A small ultrasonic disc sprays water onto window glass from under a robot. It sits in a soft seal in an open cup on the robot's underside, and needs something to hold it there. Datum: the disc's axis; Z from the glass.

- Underside at Z 22. The cup, 19.4 mm inside and 22.2 outside, ends at Z 18.5.
- The seal is 19 mm across and 4.2 mm thick when free. It should be squeezed to 3.5 mm between the cup's floor at Z 22 and this piece.
- The disc sprays towards the glass from its middle 7 mm.
- Two bosses for 2.2 mm screws stand at 17 mm either side, with tips at Z 18.
- The disc's leads pass a 6.4 x 5 mm window in the underside, 15.2 mm from the axis at 37° to the line of bosses; cover leads and window.
- Two pads, 145 across and up to Z 15 near their rims, turn about axes at (±75, -46.5), with X along the line of bosses.
- 120,000 a year.

One cap does three jobs: it presses the seal, lets the spray out and hides the leads. It gets splashed but carries almost no load, so ABS with a 1.3 mm side wall is enough.

The outline is a slot shape, 46 x 26 mm, wide enough to take in both screws and the lead window. Its face is at Z 16.5, which clears the pad.

Inside, the floor lands on the two bosses at Z 18. From there a round seat, 18.4 mm across, rises 0.5 mm to Z 18.5 and squeezes the seal by 0.7 mm. The bosses set that squeeze, however hard the screws are driven.

The mouth opens from 9 mm at the seal to 10 mm at the outside, so it stays clear of the 7 mm spraying area. A short cone round it reaches down to Z 15. All faces draw in one direction, so the mould needs no slides.

The model, in CadQuery:

```python
"""Spray retainer."""

import cadquery as cq

DRAFT = 1
CORNER = 0.8
BASE_Z = 22
CLEAR = 2.5
NOZZLE_L = 46
NOZZLE_W = 26
NOZZLE_Z = 16.5
NOZZLE_SCREW = 17
CUP_D = 19.4
CUP_Z = 18.5


def turned(profile):
    """The solid that a list of (radius, z) gives about Z."""
    return cq.Workplane("XZ").polyline(profile).close().revolve(360, (0, 0, 0), (0, 1, 0))


floor = NOZZLE_Z + 1.5

room = (
    cq.Workplane("XY", origin=(0, 0, BASE_Z))
    .slot2D(NOZZLE_L - 2.6, NOZZLE_W - 2.6)
    .extrude(floor - BASE_Z, taper=DRAFT)
    .faces("<Z")
    .edges()
    .fillet(CORNER)
)
cup = cq.Workplane("XY", origin=(0, 0, floor)).circle((CUP_D - 1) / 2).extrude(CUP_Z - floor)
screws = (
    cq.Workplane("XY", origin=(0, 0, NOZZLE_Z))
    .pushPoints([(NOZZLE_SCREW, 0), (-NOZZLE_SCREW, 0)])
    .circle(CLEAR / 2)
    .extrude(floor - NOZZLE_Z)
)

cap = (
    cq.Workplane("XY", origin=(0, 0, BASE_Z))
    .slot2D(NOZZLE_L, NOZZLE_W)
    .extrude(NOZZLE_Z - BASE_Z, taper=DRAFT)
    .faces("<Z")
    .edges()
    .fillet(1)
    .cut(room)
    .union(turned([(0, NOZZLE_Z), (7.5, NOZZLE_Z), (6.2, NOZZLE_Z - 1.5), (0, NOZZLE_Z - 1.5)]))  # nozzle
    .union(cup)
    .cut(turned([(0, NOZZLE_Z - 1.5), (5, NOZZLE_Z - 1.5), (4.5, CUP_Z), (0, CUP_Z)]))
    .cut(screws)
)

result = cap
```
